Design the top cover of a barn robot that works among cows, in spray and ammonia. It hinges at the rear; hinge ribs and seal flanges are separate pieces joined to its inside. Heights are from the floor, lengths from the rear axle.

- Side panels: outer faces 326 mm each side of the middle, tops 441 mm high. Leave 3.5 mm above them for a foam seal.
- Nose panel: its face falls forward at 28 degrees. Its upper edge crosses the middle 958 mm ahead and 480 mm high, and meets the sides 918 mm ahead and 441 mm high. It takes its cross-section from your part.
- Battery covers below reach 538 mm high, up to 160 mm from the middle; a cable between them reaches 541 mm, up to 45 mm from the middle.
- Charging contacts, pushed home, end 179 mm behind the axle; your part must end ahead of them.

The robot may be 620 mm high. Cows must find nothing to lift. We need 400 a year.

The cover has to shed spray, give a cow no hold and stay low over the batteries. I make it as one shell of 2 mm stainless 304, which stands ammonia without paint.

The top is crowned by 8 mm, so water runs off. A bevel 88 mm wide falls 42 mm along each shoulder. The outside is 561 mm high, and the underside passes at least 17 mm over the battery covers and cable. The tail curves gently across, ends 178 mm behind the axle, just short of the pushed-in contacts, and has 32 mm rounded edges.

A brake can't fold a crowned top that runs into rounded ends, and a welded shell would have seams to grind on every lid. So it is drawn from a laser-cut blank in one draw, then trimmed to the seam. The trimmed rim is broken by 0.3 mm, as hands meet it each time the lid is opened.

The part in build123d (millimetres):

```python
"""Lid."""

import functools
import math
from build123d import *

SKIN = 2
HOOD_HALF, HOOD_TOP, HOOD_LOW = 326, 561, 140
CROWN, BEVEL_W, BEVEL_DROP, BEVEL_R, SHOULDER_R, EDGE_R = 8, 88, 42, 60, 36, 32
KNEE_Y, KNEE_SLOPE, KNEE_R = -805, 28, 260
BROW_Z, BROW_SLOPE, BROW_R = 424, 59, 380
CHIN_Y, CHIN_SLOPE = -1050, 36
TAIL_Y, TAIL_R = 178, 2000
SEAM_Y, SEAM_Z, SEAM_LEAN, SEAM_GAP = -918, 441, 46, 3.5
EDGE_BREAK = 0.3  # cut edges that a hand or a hoof meets, on pieces too large for the tumbler, are brushed to this by hand
X = Vector(1, 0, 0)
Z = Vector(0, 0, 1)


def sin(angle):
    return math.sin(math.radians(angle))


def cos(angle):
    return math.cos(math.radians(angle))


def tan(angle):
    return math.tan(math.radians(angle))


def polar(r, angle, about=(0, 0)):
    return (about[0] + r * cos(angle), about[1] + r * sin(angle))


def outline(points, plane=Plane.XY, corner=fillet):
    """A face through (x, y) or (x, y, corner size)."""
    with BuildSketch(mode=Mode.PRIVATE) as sketch:
        with BuildLine():
            Polyline(*[p[:2] for p in points], close=True)
        make_face()
        for p in points:
            if len(p) > 2:
                corner(sketch.vertices().sort_by_distance((p[0], p[1], 0))[0], p[2])
    face = sketch.sketch.face()
    return (face if face.normal_at().Z > 0 else -face).moved(plane.location)


@functools.cache
def hood_body(inset):
    """The solid that lid and nose panel are cut from; inset gives the room inside."""
    brow_y = KNEE_Y - (HOOD_TOP - BROW_Z) / tan(KNEE_SLOPE)
    start, half, top, slope = TAIL_Y + 50, HOOD_HALF - inset, HOOD_TOP - inset, BEVEL_DROP / BEVEL_W
    edge = HOOD_HALF - BEVEL_W - inset * (math.hypot(1, slope) - 1) / slope
    knuckle, shoulder, low = top - CROWN, top - CROWN - slope * (half - edge), HOOD_TOP - 200
    with BuildPart(mode=Mode.PRIVATE) as body:
        with BuildLine(Plane.YZ) as spine:
            FilletPolyline((start, HOOD_TOP), (KNEE_Y, HOOD_TOP), (brow_y, BROW_Z), polar(330, 180 + BROW_SLOPE, (brow_y, BROW_Z)), radius=(KNEE_R, BROW_R))
        with BuildSketch(Plane.XZ.offset(-start)) as across:
            with BuildLine():
                ThreePointArc((edge, knuckle), (0, top), (-edge, knuckle))
                Polyline((edge, knuckle), (half, shoulder), (half, low), (-half, low), (-half, shoulder), (-edge, knuckle))
            make_face()
            fillet(across.vertices().group_by(Axis.Y)[-1], BEVEL_R - inset)
            fillet(across.vertices().group_by(Axis.Y)[1], SHOULDER_R - inset)
        sweep(path=spine.line)
        extrude(outline([(start, 0), (start, 400), (KNEE_Y - 100, 400), (brow_y, 260), (brow_y - 40, 150), (brow_y - 40, 0)], Plane.YZ), half, both=True)
        chin = Plane((0, CHIN_Y, HOOD_LOW), X, (0, -cos(CHIN_SLOPE), -sin(CHIN_SLOPE))).offset(-inset)
        split(bisect_by=chin, keep=Keep.BOTTOM)
        face = body.faces().filter_by(GeomType.PLANE).sort_by(Axis((0, 0, 0), chin.z_dir))[-1]
        fillet([e for e in face.edges() if e.center().Z > 1], EDGE_R - inset)
        with Locations((0, TAIL_Y - TAIL_R, 0)):
            Cylinder(TAIL_R - inset, 2000, rotation=(0, 0, -90), mode=Mode.INTERSECT)
        fillet([e for e in body.faces().sort_by(Axis.Y)[-1].edges() if e.center().Z > 1], EDGE_R - inset)
    return body.part


def seam(gap, rise):
    """A place on the seam that crosses the nose."""
    return (SEAM_Y + gap * (1 / cos(SEAM_LEAN) - tan(SEAM_LEAN)) - rise * tan(SEAM_LEAN), SEAM_Z + gap + rise)


def trimmed(flats, normal):
    """The long edges of the trimmed face that looks this way."""
    face = flats.filter_by(lambda face: face.normal_at().get_angle(normal) < 0.1).sort_by(SortBy.AREA)[-1]
    return [edge for edge in face.edges() if edge.length > 2 * SKIN]


SEAM_WAY = Vector(0, cos(SEAM_LEAN), sin(SEAM_LEAN))

with BuildPart() as p:
    add(hood_body(0))
    add(hood_body(SKIN), mode=Mode.SUBTRACT)
    extrude(outline([seam(SEAM_GAP, 0), (300, SEAM_Z + SEAM_GAP), (300, 700), seam(SEAM_GAP, 250)], Plane.YZ), 400, both=True, mode=Mode.INTERSECT)
    chamfer(trimmed(p.faces().filter_by(GeomType.PLANE), -Z), EDGE_BREAK)
    fillet(trimmed(p.faces().filter_by(GeomType.PLANE), -SEAM_WAY), EDGE_BREAK)

result = p.part
```
